The front and back halves of a robot's torso, 3 mm ABS shells, meet on the plane y = 0 with a 0.2 mm gap, the front one toward -y, and along the left shoulder this part must keep them flush while the back half is taken off and put on for service. There the shells' outer surface runs almost straight from x 145, z 1236 to x 68, z 1258 mm, and falls away slightly to front and rear; the part stays with the front half and lies out of sight behind both. It carries no load but a hand's push on the shell, at up to 35 °C, and 200 are needed a year.

A thin shell bends at its free edge, so I back the seam with a strip that reaches 12 mm behind each half. The front 12 mm are bonded; the back half slides over the rest, which keeps it from sinking below the front half. Alone, the strip can't keep it from standing proud, as it lies only on its inside. So two M4 x 8 button head screws pass through the back half into heat-set inserts in the strip, 6 mm behind the seam and 20 mm from each end of the strip. They draw the back half down onto the strip, at most the bond's 0.16 mm below flush, and come out before it is taken off. Their heads show on the shoulder. They take no thread lock, which cracks ABS. I ask the back half's designer for the two 4.5 mm holes, at x 126 and x 87 mm, square to the straight line along the shoulder.

I choose ABS because it solvent bonds to the ABS shell. The strip is about 80 mm long, follows the shells' inner surface with 0.16 mm of room for the bond, and is about 7 mm thick on average. At the seam it runs from 8 mm in its outer half to 6 mm toward the neck, which takes the 5 mm long inserts whole; a strip 3 mm thinner would leave about 1.5 mm of the inner one bare. Toward the neck its front and rear edges thin to about 5.6 mm. Thin solvent doesn't fill 0.16 mm, so the cement is solvent thickened with dissolved ABS. Its hidden side is flat, as nothing there needs a curve.

At 200 a year a mould doesn't pay, and printing follows the slightly curved surface for nothing. The strip is printed standing on one long edge, 24 mm tall. Its section hardly changes in that direction, so it needs no support, and the face that meets the shells is built from smooth outlines, not steps. The two 5 mm holes for the inserts lie across it and are small enough to print without support too. The inserts are melted in before the strip is bonded.

The model, in FreeCAD:

```python
"""Left shoulder lip."""

import math

import FreeCAD as App
import Part
from FreeCAD import Vector

WALL = 3
BOND = 0.16
LIP = 12
LIP_T = 4
BAND_Z = 920
COLLAR_Z = 1260
TORSO = [  # height, half width, depth behind, depth in front, fullness behind, fullness in front
    (900, 91, 87, 87, 2, 2), (BAND_Z, 95, 88, 88, 2, 2), (980, 111, 90, 102, 2.2, 2.1), (1040, 127, 97, 127, 2.4, 2.2), (1100, 142, 101, 149, 2.5, 2.2),
    (1150, 154, 99, 151, 2.5, 2.1), (1195, 161, 88, 122, 2.5, 2), (1222, 157, 77, 97, 2.4, 2), (1237, 143, 70, 78, 2.2, 2), (1249, 101, 64, 64, 2, 2),
    (COLLAR_Z, 62, 60, 56, 2, 2), (1276, 50, 50, 42, 2, 2), (1290, 46, 46, 32, 2, 2)]
SHOULDER_LIP = [(145, 1236), (68, 1258)]
INSERT_HOLE, SCREW_Y, SCREWS_AT = 5, 6, (0.25, 0.75)  # screws through the back half: their inserts' holes, distance behind the seam, places along the lip


def even(rows, count):
    """Rows at even steps, on curves that pass through the given ones and never overshoot them."""
    steps = [max(math.dist((a[0], a[i]), (b[0], b[i])) for i in (1, 2, 3)) for a, b in zip(rows, rows[1:])]
    rates = [[(v - u) / h for u, v in zip(a, b)] for a, b, h in zip(rows, rows[1:], steps)]
    slopes = [rates[0], *([2 * p * q / (p + q) if p * q > 0 else 0 for p, q in zip(a, b)] for a, b in zip(rates, rates[1:])), rates[-1]]
    out = []
    for i in range(count):
        s, k = i * sum(steps) / (count - 1), 0
        while k < len(steps) - 1 and s > steps[k]:
            s, k = s - steps[k], k + 1
        t, h = s / steps[k], steps[k]
        out.append([(1 + 2 * t) * (1 - t) ** 2 * a + t * (1 - t) ** 2 * h * p + t * t * (3 - 2 * t) * b + t * t * (t - 1) * h * q for a, b, p, q in zip(rows[k], rows[k + 1], slopes[k], slopes[k + 1])])
    return out


def ring(row, count=28):
    """Points round one level section of the torso."""
    z, width, behind, front, full_behind, full_front = row
    points = []
    for k in range(count):
        c, s = math.sin(2 * math.pi * k / count), -math.cos(2 * math.pi * k / count)
        depth, n = (front, full_front) if s > 0 else (behind, full_behind)
        size = (abs(c) ** n + abs(s) ** n) ** (1 / n)
        points.append(Vector(width * c / size, -depth * s / size, z))
    return points


def torso_body(wall, count=40):
    """The room inside the torso's wall, as a smooth solid."""
    rings = [ring(row) for row in even(TORSO, count)]
    inner = []
    for k, points in enumerate(rings):
        before, after = rings[max(k - 1, 0)], rings[min(k + 1, count - 1)]
        middle = sum(points, Vector()) / len(points)
        normals = [(points[(i + 1) % len(points)] - points[i - 1]).cross(after[i] - before[i]).normalize() for i in range(len(points))]
        inward = math.copysign(wall, normals[0].dot(middle - points[0]))
        inner.append([p + n * inward for p, n in zip(points, normals)])
    for k in (0, -1):  # both ends are flat
        z = sum(p.z for p in inner[k]) / len(inner[k])
        inner[k] = [Vector(p.x, p.y, z) for p in inner[k]]

    wires = []
    for points in inner:
        curve = Part.BSplineCurve()
        curve.interpolate(Points=points, PeriodicFlag=True, Parameters=[float(i) for i in range(len(points) + 1)])
        wires.append(Part.Wire([curve.toShape()]))
    return Part.makeLoft(wires, True, False, False, 8)


def torso_lip(ends, thick, reach):
    """A strip along the left seam that follows the inside of both halves and is flat behind."""
    start, end = (Vector(x, -LIP, z) for x, z in ends)
    out = Vector(end.z - start.z, 0, start.x - end.x).normalize()
    corners = [start - out * (WALL + thick), start + out * WALL, end + out * WALL, end - out * (WALL + thick)]
    strip = Part.Face(Part.makePolygon(corners + corners[:1])).extrude(Vector(0, LIP + reach, 0))
    return strip.common(torso_body(WALL + BOND))


def make_left_shoulder_lip():
    start, end = (Vector(x, SCREW_Y, z) for x, z in SHOULDER_LIP)
    out = Vector(end.z - start.z, 0, start.x - end.x).normalize()
    lip = torso_lip(SHOULDER_LIP, LIP_T + WALL, LIP)  # thick enough for the inserts
    for part in SCREWS_AT:
        spot = start + (end - start) * part
        lip = lip.cut(Part.makeCylinder(INSERT_HOLE / 2, 10 * WALL, spot - out * (5 * WALL), out))
    return lip


result = make_left_shoulder_lip()
Part.show(result)
```
